Each of the four motors on a toy quadcopter needs a cover that is also its landing foot: 200,000 a year. Datum: the motor's axis, z 0 at its front face, positive toward the propeller.

The can is 8.5 across and ends at z -16. The upper part sits in a pod of radius 5.4 that stops at z -7.1. The pod has three barbs at 0°, 120° and 240°, 1.5 wide, reaching radius 6.1, with catch faces at z -0.9. Two 0.6 leads leave the can's end and must climb beside it at 180°, then run outward in a channel under a spoke, open below, to the duct's ring at radius 26.45. The spoke's underside lies at z -6.7 at radius 3.8, -6.3 at 14, -4.8 at 22 and -3.3 at 27.1, and the channel's roof is 3.5 above it. The channel is 1.4 wide at z 0.2, and each side leans out by 2.5° toward the foot. The leads must not fall out.

On the front pair, the battery behind them hangs to z -17.4, and the front of the craft should land on the caps, not on the battery. The 78 g craft may fall 0.85 m. Water must drain, and the mould has no side actions. It should come off for a motor change.

ABS suits a snap that is opened now and then, and the whole cap pulls from its mould along the motor's axis.

The cup continues the pod at radius 5.4, with a wall near 1. Its rim meets the pod at z -7.1, so a landing on the foot goes through the wall into the pod. A ledge at z -16.1 stays 0.1 clear of the can, and stops it if a hard landing shifts it in the pod. The floor is 1.2 thick and the foot ends at z -19.3, which is 1.9 below the battery.

Three loops, 4.8 wide, snap over the barbs with 0.4 of bite. They flex over about 6.3, so the strain is 1.5 x 1.3 x 0.4 / 6.3², about 2 %, which ABS stands for rare use.

The leads turn under the ledge and climb in a groove inside a rib at 180°. From there an arm 2.2 high lies in the channel out to the ring and shuts them in. Three slots, which widen toward the foot so that the mould halves can meet in them, drain the cup and show the can.

The model, in CadQuery:

```python
"""Motor cap. z = 0 is at the duct's mouth, 3.9 above the motor's front face."""

import math
import cadquery as cq

WALL, SHELL_WALL, DRAFT = 1, 1.1, 0.7  # general wall, wall of the lead rib, draft in degrees
DUCT_BORE = 26.45
POD_R, POD_TOP, POD_SEAM, POD_END = 5.4, -2.9, -11, -23.2  # the pod's head is part of the duct; below the seam it is the motor cap
POD_DRAFT = 0.55
POD_BARB = (0.75, 6.1, -4.8)  # half width, radius, height of its catch: three barbs between the spokes
SPOKE_LINE = [(3.8, -10.6), (14, -10.2), (22, -8.7), (27.1, -7.2)]  # underside: radius, height
THICK_SPOKE = (4.1, 4.6, 0.9)
CHANNEL_W, CHANNEL_ROOF = 1.4, 1.1  # for the motor's leads, under the thick spoke; the width is at the roof
CHANNEL_LEAN = 2.5  # its sides, where the mould's halves meet
CAP_EDGE, CAP_FLOOR, CAP_PLAY, CAP_LEDGE_R = 2.2, 1.2, 0.1, 3.85
CAP_SLOT_W, CAP_SLOT_TOP, CAP_SLOT_LEAN = 1.7, -13, 2.5  # a slot widens toward the foot, where the mould's halves meet
CAP_RIB, CAP_GROOVE_W, CAP_GROOVE_R = 6.6, 1.7, 2  # the leads climb inside a rib of this radius
LOOP_W, LOOP_R, LOOP_ROOT, LOOP_TOP, LOOP_BITE = 4.8, 6.8, -13, -3.5, 0.4  # three loops snap over the barbs; they stand on the cap
CAP_ARM_H = 2.2
MOTOR_D = 8.5
MOTOR_L = 16
MOTOR_Z = POD_TOP - WALL  # front face, from the duct's mouth
LEAD_D = 0.6


def mirrored(half):
    """A symmetric outline from its right half."""
    return [*half, *[(-x, y) for x, y in reversed(half)]]


def rise(length, degrees):
    return length * math.tan(math.radians(degrees))


def slab(plane, points, half=100, x=0):
    """A polygon extruded to both sides of its plane."""
    return cq.Workplane(plane, origin=(x, 0, 0)).polyline(points).close().extrude(half, both=True)


def post(d, z0, z1, angle=DRAFT):
    """A boss, pin or hole of diameter d at z0, which narrows toward z1."""
    points = [(0, z0), (d / 2, z0), (d / 2 - rise(abs(z1 - z0), angle), z1), (0, z1)]
    return cq.Workplane("XZ").polyline(points).close().revolve(360, (0, 0, 0), (0, 1, 0))


def spoke(width, depth):
    """A curved spoke from the pod to the ring, toward -x."""
    low = [(-r, z) for r, z in SPOKE_LINE]
    high = [(-r, z + depth) for r, z in SPOKE_LINE]
    return (
        cq.Workplane("XZ")
        .spline(low)
        .lineTo(*high[-1])
        .spline(high[::-1])
        .close()
        .extrude(width / 2, both=True)
    )


def channel_sides(start, length, grown=0.0):
    """The leaning sides of the lead channel, over a length toward -x; they narrow to the highest roof there."""
    top = SPOKE_LINE[-1 if start else 0][1] + THICK_SPOKE[1] - CHANNEL_ROOF
    half, foot = CHANNEL_W / 2 + grown, POD_END - 1
    points = mirrored([(half + rise(top - foot, CHANNEL_LEAN), foot), (half + rise(top, CHANNEL_LEAN), 0)])
    return slab("YZ", points, length / 2, x=-start - length / 2)


def barb_sides(grown=0.0):
    """The leaning sides of a barb, and of the window that takes it."""
    half, _, catch = POD_BARB
    points = mirrored([(half + grown + rise(catch - POD_END, 3), POD_END), (half + grown, catch + grown)])
    return slab("YZ", points, 2, x=POD_R + 1)


def cap_section(radius, floor, corner):
    """Half of the cap's section or of its hollow, from the seam down to a round corner; it narrows on the way."""
    foot = radius - rise(POD_SEAM - floor, DRAFT)
    section = (
        cq.Sketch()
        .polygon([(0, floor), (foot, floor), (radius, POD_SEAM), (0, POD_SEAM), (0, floor)])
        .vertices("<Y and (not <X)")
        .fillet(corner)
        .reset()
    )
    return cq.Workplane("XZ").placeSketch(section)


def cap_rib(radius, floor, corner, width):
    """The rib toward the thick spoke, or the groove in it."""
    foot = POD_END - 1
    sides = mirrored([(width / 2 - rise(POD_SEAM - foot, DRAFT), foot), (width / 2, POD_SEAM)])
    return (
        cap_section(radius, floor, corner)
        .extrude(width, both=True)
        .mirror("YZ")
        .intersect(slab("YZ", sides))
    )


def cap_room():
    """A ledge lies CAP_PLAY under the can's foot; below it the leads turn, and climb in their groove."""
    ledge, bore = MOTOR_Z - MOTOR_L - CAP_PLAY, MOTOR_D / 2 + 1.3 * CAP_PLAY
    return (
        cap_section(CAP_LEDGE_R + 0.1, POD_END + CAP_FLOOR, CAP_EDGE - WALL)
        .revolve(360, (0, 0, 0), (0, 1, 0))
        .union(post(2 * bore, POD_SEAM, ledge, POD_DRAFT))
        .union(cap_rib(CAP_RIB - SHELL_WALL, POD_END + CAP_FLOOR, CAP_GROOVE_R, CAP_GROOVE_W))
    )


def cap_slot():
    """A slot shows the can and drains the cap."""
    half, inner = CAP_SLOT_W / 2, MOTOR_D / 2 - 0.3
    front = mirrored([(half + rise(CAP_SLOT_TOP - POD_END + 2, CAP_SLOT_LEAN), POD_END - 2), (half, CAP_SLOT_TOP)])
    side = [(inner, CAP_SLOT_TOP + 0.1), (inner - rise(CAP_SLOT_TOP - POD_END + 2, 3), POD_END - 2), (9, POD_END - 2), (9, CAP_SLOT_TOP + 0.1)]
    return (
        slab("YZ", front, 2, x=POD_R - 0.5)
        .edges("|X")
        .fillet(half - 0.1)
        .intersect(slab("XZ", side))
    )


def cap_loop():
    inner, catch = POD_BARB[1] - LOOP_BITE, POD_BARB[2] + CAP_PLAY
    side = [(POD_R - 0.8, LOOP_ROOT), (LOOP_R - 0.5, LOOP_ROOT), (LOOP_R, POD_SEAM), (LOOP_R - 0.08, LOOP_TOP), (inner + 0.3, LOOP_TOP), (inner + 0.02, LOOP_TOP - 0.4), (inner, catch),
            (POD_R + 0.05, POD_SEAM), (POD_R - 0.8, POD_SEAM)]
    front = [(LOOP_W / 2 - 0.05, LOOP_ROOT), (LOOP_W / 2, POD_SEAM), (LOOP_W / 2 - 0.4, LOOP_TOP)]
    return slab("XZ", side, LOOP_W).intersect(slab("YZ", mirrored(front))).cut(barb_sides(CAP_PLAY))


def cap_arm():
    """It lies in the lead channel, flush with the spoke, and keeps the leads in."""
    root, bend = CAP_RIB - SHELL_WALL, 3.3 * LEAD_D
    foot = [(-root, POD_SEAM - 0.5), (0.1 - CAP_RIB, POD_SEAM - 0.5), (-CAP_RIB - 1.5, POD_SEAM + 1), (-root, POD_SEAM + 1)]
    reach = [(-root, POD_END), (-root - 0.1, POD_SEAM + 0.9), (-root - bend, POD_SEAM + 3.2), (-DUCT_BORE, 0), (-DUCT_BORE, POD_END)]
    return (
        spoke(2 * CHANNEL_W, CAP_ARM_H)
        .union(slab("XZ", foot, CHANNEL_W))
        .intersect(slab("XZ", reach))
        .intersect(channel_sides(2, DUCT_BORE, -CAP_PLAY))
    )


def make_motor_cap():
    cap = (
        cap_section(POD_R, POD_END, CAP_EDGE)
        .revolve(360, (0, 0, 0), (0, 1, 0))
        .union(cap_rib(CAP_RIB, POD_END, CAP_GROOVE_R + SHELL_WALL, CAP_GROOVE_W + 2 * SHELL_WALL))
        .union(cap_arm())
    )
    loop, slot = cap_loop(), cap_slot()
    for angle in (0, 120, 240):
        cap = cap.union(loop.rotate((0, 0, 0), (0, 0, 1), angle))
    cap = cap.cut(cap_room())
    for angle in (0, 120, 240):
        cap = cap.cut(slot.rotate((0, 0, 0), (0, 0, 1), angle))
    return cap


result = make_motor_cap()
```
